A small servo lies on its broad side in a toy truck, and this part holds it down. The body under it is 30.5 mm long, with 1.2 mm rounded corners, and about 30 mm deep. Beyond its two ends stand chassis posts, 4.6 mm in diameter and 35.4 mm apart; their tops lie 2.6 mm below the servo's upper side. M2.5 screws with 4.5 mm heads go into the posts from above. The bracket should also keep the body from sliding lengthwise, and take a lift of 30 N, shared by both posts, when the truck lands hard. It is a cheap part, sold loose with each servo: 200,000 a year.

The bracket is a strap across the servo with a collar at each end. It has no undercuts, so a straight-pull mould makes it in nylon, which bends before it breaks.

The collars reach 4.1 mm down past the body. A recess of 5.3 mm, 1.5 mm deep, drops over each post and puts the plate level with the servo's side. The collars are cut flat toward the servo, 30.8 mm apart, so the body can slide only 0.15 mm each way.

Each post takes 15 N. The body's corners press 3.65 mm inside the screws, which makes 55 N mm, or about 15 MPa in the 1 mm plate and its raised spine. Two diamond-shaped bars, 23.5 mm long, stiffen the plate across. They are hollow underneath, so they don't sink as they cool.

The screw heads sit in 4.7 mm counterbores. These are only 1.5 mm deep, which leaves 0.5 mm of wall above the collars' flats.

CAD program (CadQuery, mm):

```python
"""Bracket. Heights are measured up from the lower ends of its collars; the servo's upper side lies at PLATE_H."""

from math import cos, radians, sin, tan
import cadquery as cq

DRAFT = 0.6
BLEND_R = 0.2
BRACKET_PITCH, BRACKET_HOLE_D, BRACKET_BOSS_D, BRACKET_BOSS_H, BRACKET_BOSS_DRAFT = 35.4, 2.8, 7.3, 6.1, 4
COUNTERBORE_D, COUNTERBORE_H = 4.7, 1.5
PLATE_H, PLATE_T, PLATE_W, PLATE_L, PLATE_DRAFT, PLATE_NOSE_ANGLE = 4.1, 1, 15.5, 19, 12, 64
SPINE_W, SPINE_H = 6.8, 5.85
PLATE_CHAMFER = 0.35
BAR_PITCH, BAR_L, BAR_W, BAR_TIP_W, BAR_TIP_R = 14.4, 23.5, 8.4, 3.1, 0.5
BAR_H, BAR_DRAFT, BAR_END_SLOPE, BAR_CHAMFER = 6.8, 15, 28, 0.5
POCKET_L, POCKET_W, POCKET_TIP_W, POCKET_H = 20.6, 5.8, 1.1, 1.4
FOOT_D, FOOT_FLATS, FOOT_RECESS_D, FOOT_RECESS_H = 7, (15.4, 20.9), 5.3, 1.5


def level(z):
    return cq.Workplane("XY", origin=(0, 0, z))


def lean(height, angle=DRAFT):
    return height * tan(radians(angle))


def polar(r, angle):
    return r * cos(radians(angle)), r * sin(radians(angle))


def diamond(length, width, tip):
    """Corners of a cross bar, which lies along Y."""
    return [(width / 2, 0), (tip / 2, length / 2), (-tip / 2, length / 2), (-width / 2, 0), (-tip / 2, -length / 2), (tip / 2, -length / 2)]


rise = BAR_H - BAR_CHAMFER - PLATE_H
side, end = lean(rise, BAR_DRAFT), lean(rise, BAR_END_SLOPE)
sections = []
for height, less_l, less_w in ((PLATE_H, 0, 0), (PLATE_H + rise, end, side), (BAR_H, end + BAR_CHAMFER, side + BAR_CHAMFER)):
    tip = BAR_TIP_W - 2 * less_w + less_l * (BAR_W - BAR_TIP_W) / (BAR_L / 2)
    corners = diamond(BAR_L - 2 * less_l, BAR_W - 2 * less_w, tip)
    section = cq.Sketch().polygon(corners + corners[:1]).vertices().fillet(BAR_TIP_R)
    sections.append(section.moved(cq.Location(cq.Vector(0, 0, height))))
bar = cq.Workplane("XY").placeSketch(*sections).loft(ruled=True)

nose_x, nose_y = polar(FOOT_D / 2, PLATE_NOSE_ANGLE)
half = [(BRACKET_PITCH / 2 + nose_x, nose_y), (PLATE_L / 2, PLATE_W / 2), (-PLATE_L / 2, PLATE_W / 2), (-BRACKET_PITCH / 2 - nose_x, nose_y)]
plate = (
    level(PLATE_H)
    .polyline(half + [(-x, -y) for x, y in half])
    .close()
    .extrude(PLATE_T, taper=PLATE_DRAFT)
    .faces(">Z")
    .edges()
    .chamfer(PLATE_CHAMFER)
)
spine = (
    level(PLATE_H + PLATE_T - PLATE_CHAMFER)
    .rect(BRACKET_PITCH, SPINE_W + 2 * lean(PLATE_CHAMFER, PLATE_DRAFT))
    .extrude(SPINE_H - PLATE_H - PLATE_T + PLATE_CHAMFER, taper=PLATE_DRAFT)
    .faces(">Z")
    .edges("|X")
    .chamfer(PLATE_CHAMFER)
)
pocket = level(PLATE_H).polyline(diamond(POCKET_L, POCKET_W, POCKET_TIP_W)).close().extrude(POCKET_H, taper=PLATE_DRAFT)

bracket = plate.union(spine)
for x in (-BAR_PITCH / 2, BAR_PITCH / 2):
    bracket = bracket.union(bar.translate((x, 0, 0)))
for x in (-BAR_PITCH / 2, BAR_PITCH / 2):
    bracket = bracket.cut(pocket.translate((x, 0, 0)))

# Bosses, and under them the collars that sit on the chassis posts and flank the servo
posts = [(-BRACKET_PITCH / 2, 0), (BRACKET_PITCH / 2, 0)]
bosses = (
    level(PLATE_H)
    .pushPoints(posts)
    .circle(BRACKET_BOSS_D / 2)
    .extrude(BRACKET_BOSS_H - PLATE_H, taper=BRACKET_BOSS_DRAFT)
    .faces(">Z")
    .edges()
    .fillet(BLEND_R)
)
foot_profile = (
    cq.Sketch()
    .push(posts)
    .circle(FOOT_D / 2)
    .reset()
    .rect(2 * FOOT_FLATS[1], PLATE_W, mode="i")
    .rect(2 * FOOT_FLATS[0], PLATE_W, mode="s")
)
feet = level(PLATE_H).placeSketch(foot_profile).extrude(-PLATE_H, taper=DRAFT)
recesses = level(0).pushPoints(posts).circle(FOOT_RECESS_D / 2).extrude(FOOT_RECESS_H)

result = (
    bracket.union(bosses)
    .union(feet)
    .cut(recesses)
    .copyWorkplane(level(BRACKET_BOSS_H))
    .pushPoints(posts)
    .cboreHole(BRACKET_HOLE_D, COUNTERBORE_D, COUNTERBORE_H)
)
```
